Job: carry a servo motor's torque into a robot's elbow reducer. Zero is the motor's flange face, counting along its shaft.

The shaft is 19 mm across and 35 mm long, with a 6 mm key from 12 to 29 mm and an M5 thread in its end. The reducer has two planet gears, module 1, 32 teeth, 24 mm off the axis, lying from 67.5 to 79.5 mm. On the way there is a 34 mm hole from 38.5 to 64.5 mm; from there the reducer's own bore is 21 mm wide, to a depth of 90.5 mm.

The motor gives 3.2 N m all day and about 9.6 N m at peak, in both directions, at up to 3100 rpm. Gear grease surrounds everything. The motor must come out with this piece on it. Yearly need: 400.

The planets fix the module, and their 24 mm centre distance leaves 16 teeth. The teeth are 18 mm over the tips, smaller than the motor's shaft, so they cannot sit round it. I put them on a stem ahead of the shaft's end.

At peak each planet takes 9.6 / 0.008 / 2 = 600 N. On the planets' 12 mm of face that is about 170 MPa at the tooth root, which suits 42CrMo4 with hardened teeth. The teeth run from 66 to 80 mm and overlap the planets at both ends.

The hub is 30 mm across and leaves 2.4 mm of wall at the keyway's corners. It ends at 46 mm, well before the narrow bore. Between hub and teeth a 13 mm neck, just under the root diameter, lets the hob run out. A long M5 screw through the middle draws the pinion onto the shaft, so it leaves with the motor.

A keyway that ends blind at 30 mm gives a slotting tool no room to run out, and its chips stay attached. So a 7 mm hole is drilled from outside through the hub's wall into the keyway's end, with its middle at 31 mm. The tool's corners can run on to 32.8 mm, and the keyway's flanks stay whole to 29.2 mm, just past the end of the key.

The part in build123d (millimetres):

```python
"""Pinion 3."""

import math
from typing import NamedTuple
from build123d import *

CUT = Mode.SUBTRACT
METRIC = {3: (0.5, 3.4, 5.5, 2.5), 4: (0.7, 4.5, 7, 3), 5: (0.8, 5.5, 8.5, 4), 6: (1, 6.6, 10, 5),
          8: (1.25, 9, 13, 6), 10: (1.5, 11, 16, 8), 12: (1.75, 13.5, 18, 10)}
BACKLASH = 0.06  # of the module, on each wheel


def level(z, x=0, y=0, way=1):
    return Plane((x, y, z), x_dir=(1, 0, 0), z_dir=(0, 0, way))


def point(frame, x=0, y=0, z=0):
    return [round(c, 3) for c in (frame * Pos(x, y, z)).position]


def polar(r, angle):
    return r * math.cos(math.radians(angle)), r * math.sin(math.radians(angle))


def contour(points):
    """A closed outline through (u, v), or (u, v, radius) where the corner is rounded."""
    spots, runs = [Vector(*p[:2]) for p in points], []
    for k, p in enumerate(points):
        here = spots[k]
        if len(p) == 2:
            runs.append([here])
            continue
        back, on = (spots[k - 1] - here).normalized(), (spots[(k + 1) % len(spots)] - here).normalized()
        half = math.radians(back.get_angle(on)) / 2
        crown = here + (back + on).normalized() * (p[2] / math.sin(half) - p[2])
        runs.append([here + back * p[2] / math.tan(half), crown, here + on * p[2] / math.tan(half)])
    return joined(runs)


def joined(runs):
    """A face bounded by corners and three-point arcs, with straight lines between them."""
    edges = []
    for run, following in zip(runs, runs[1:] + runs[:1]):
        if len(run) == 3:
            edges.append(Edge.make_three_point_arc(*run))
        if (following[0] - run[-1]).length > 1e-6:
            edges.append(Edge.make_line(run[-1], following[0]))
    face = Face(Wire(edges))
    return face if face.normal_at().Z > 0 else -face


def raised(face, plane, height, mode=Mode.ADD, taper=0):
    """Extrudes an outline from a plane, with draft if asked; a negative height goes behind it."""
    if not taper:
        return extrude(plane * face, abs(height), plane.z_dir * math.copysign(1, height), mode=mode)
    solid = Solid.extrude_taper(face, (0, 0, abs(height)), taper)
    return add(plane * (solid if height > 0 else solid.mirror(Plane.XY)), mode=mode)


def turned(points, plane=Plane.XY, mode=Mode.ADD):
    """Revolves a profile of (radius, height) about the plane's normal."""
    return revolve(plane.location * (Plane.XZ * contour(points)), Axis(plane.origin, plane.z_dir), mode=mode)


def tube(outside, inside, z0, z1, plane=Plane.XY, mode=Mode.ADD):
    return turned([(inside / 2, z0), (outside / 2, z0), (outside / 2, z1), (inside / 2, z1)], plane, mode)


class Bolts(NamedTuple):
    """A screwed joint: a place for each screw on the joint face, looking toward its head; thread, length and grip."""
    places: list
    m: int
    length: float
    grip: float

    @property
    def tapped(self):
        return math.ceil(self.length - self.grip + 2 * METRIC[self.m][0])

    @property
    def drilled(self):
        return math.ceil(self.tapped + 2.5 * METRIC[self.m][0])

    def within(self, frame):
        """The same joint in the coordinates of a piece that stands at frame."""
        return self._replace(places=[frame.inverse() * p for p in self.places])

    def offset(self, height):
        return self._replace(places=[p * Pos(0, 0, height) for p in self.places])

    def heads(self, link=Location()):
        return [link * p * Pos(0, 0, self.grip) for p in self.places]

    def threads(self, depth=None):
        return [{"male": False, "d": self.m, "pitch": METRIC[self.m][0], "from": point(p), "to": point(p, z=-(depth or self.tapped))} for p in self.places]


def bolts(face, spots, m, length, grip, way=1):
    """Screws at spots of a face; with way -1 their heads lie behind it."""
    return Bolts([face.location * Pos(u, v) * Rot(90 - 90 * way, 0, 0) for u, v in spots], m, length, grip)


def tooth(module, teeth, shift, backlash):
    """Half an involute tooth of 20 degrees, as (radius, angle from its middle) from root to tip."""
    pitch, pressure = module * teeth / 2, math.radians(20)
    base, root, tip = pitch * math.cos(pressure), pitch + module * (shift - 1.25), pitch + module * (shift + 1)
    half = (module * (math.pi / 2 + 2 * shift * math.tan(pressure)) - backlash) / 2 / pitch + math.tan(pressure) - pressure
    start = max(base, root)
    radii = [root] * (root < base) + [start, 0.6 * start + 0.4 * tip, tip]
    return [(r, math.degrees(half - math.tan(a := math.acos(min(base / r, 1))) + a)) for r in radii]


def gear(module, teeth, shift=0.0):
    """The outline of a spur gear, with a tooth on +x."""
    side, runs = tooth(module, teeth, shift, BACKLASH * module), []
    for k in range(teeth):
        up, down = ([Vector(*polar(r, 360 * k / teeth + way * a)) for r, a in side] for way in (-1, 1))
        runs += [[p] for p in up[:-3]] + [up[-3:], down[:-4:-1]] + [[p] for p in down[:-3]]
    return joined(runs)


class Servo(NamedTuple):
    """An AC servo; stator, brake and length end so far behind the flange's face."""
    side: float
    pilot: float
    circle: float
    screw: int
    flange: float
    stator: float
    brake: float
    length: float
    cap: float
    shaft: float
    reach: float
    key: float


SERVO_80 = Servo(side=80, pilot=70, circle=90, screw=6, flange=8, stator=97, brake=139, length=157, cap=74, shaft=19, reach=35, key=6)


class Cycloid(NamedTuple):
    """A two-stage cycloidal reducer; nose, front, back and its rear end lie so far behind the carrier's face."""
    carrier: float
    body: float
    flange: float
    nose: float
    front: float
    back: float
    length: float
    seal: float
    module: float
    sun: int

    @property
    def crank(self):
        return self.module * self.sun * (1 + RV_STAGE) / 2


RV_25 = Cycloid(carrier=94, body=113, flange=133, nose=8, front=16, back=39, length=62, seal=104, module=1, sun=16)
RV_STAGE = 2


class Pinion(NamedTuple):
    """An input gear keyed on a servo's shaft; hub and teeth are counted from the motor's flange."""
    servo: Servo
    module: float
    teeth: int
    hub: float
    hub_z: tuple
    teeth_z: tuple
    screw: tuple

    @property
    def bolt(self):
        return bolts(level(self.servo.reach), [(0, 0)], *self.screw, self.teeth_z[1] - self.servo.reach)


PINION_3 = Pinion(SERVO_80, RV_25.module, RV_25.sun, 30, (8, 46), (66, 80), (5, 55))
BREAK = 0.5  # chamfer on turned edges
RELIEF = 7  # cross hole at the keyway's end, in which the slotting tool runs out


def stepped(outside, inside):
    """The profile of a turned piece from its outer and inner steps (d, from, to), with the ends chamfered."""
    def side(steps, way):
        points = [(d / 2, z) for d, z0, z1 in steps for z in (z0, z1)]
        (r0, z0), (r1, z1) = points[0], points[-1]
        return [(r0 - way * BREAK, z0), (r0, z0 + BREAK), *points[1:-1], (r1, z1 - BREAK), (r1 - way * BREAK, z1)]
    return side(outside, 1) + (side(inside, -1) if inside else [(0, outside[0][1]), (0, outside[-1][2])])[::-1]


def pinion_blank(p):
    """Hub, a neck for the hob to run out in, and the teeth's tip diameter."""
    neck = [(p.module * (p.teeth - 3), p.hub_z[1], p.teeth_z[0])] * (p.teeth_z[0] > p.hub_z[1])
    return ([(p.hub, *p.hub_z), *neck, (p.module * (p.teeth + 2), *p.teeth_z)],
            [(p.servo.shaft, p.hub_z[0], p.servo.reach), (METRIC[p.screw[0]][1], p.servo.reach, p.teeth_z[1])])


def keyway(servo):
    """Depth of the hub's keyway from the axis, 0.1 mm short of DIN 6885 but clear of the key, and its end."""
    return servo.shaft / 2 + 0.45 * servo.key, servo.reach - 5


p = PINION_3

with BuildPart() as wheel:
    outside, inside = pinion_blank(p)
    turned(stepped([*outside[:-1], (outside[-1][0] + 4, *p.teeth_z)], inside))
    with BuildPart(mode=CUT):
        tube(outside[-1][0] + 6, 0, *p.teeth_z)
        raised(gear(p.module, p.teeth), level(p.teeth_z[0]), p.teeth_z[1] - p.teeth_z[0], CUT)
    top, end = keyway(p.servo)
    raised(contour([(top, p.servo.key / 2), (0, p.servo.key / 2), (0, -p.servo.key / 2), (top, -p.servo.key / 2)]), level(p.hub_z[0]), end - p.hub_z[0], CUT)
    tube(RELIEF, 0, 0, p.hub, Plane((0, 0, end + 1), x_dir=(0, 1, 0), z_dir=(1, 0, 0)), CUT)

result = wheel.part
```
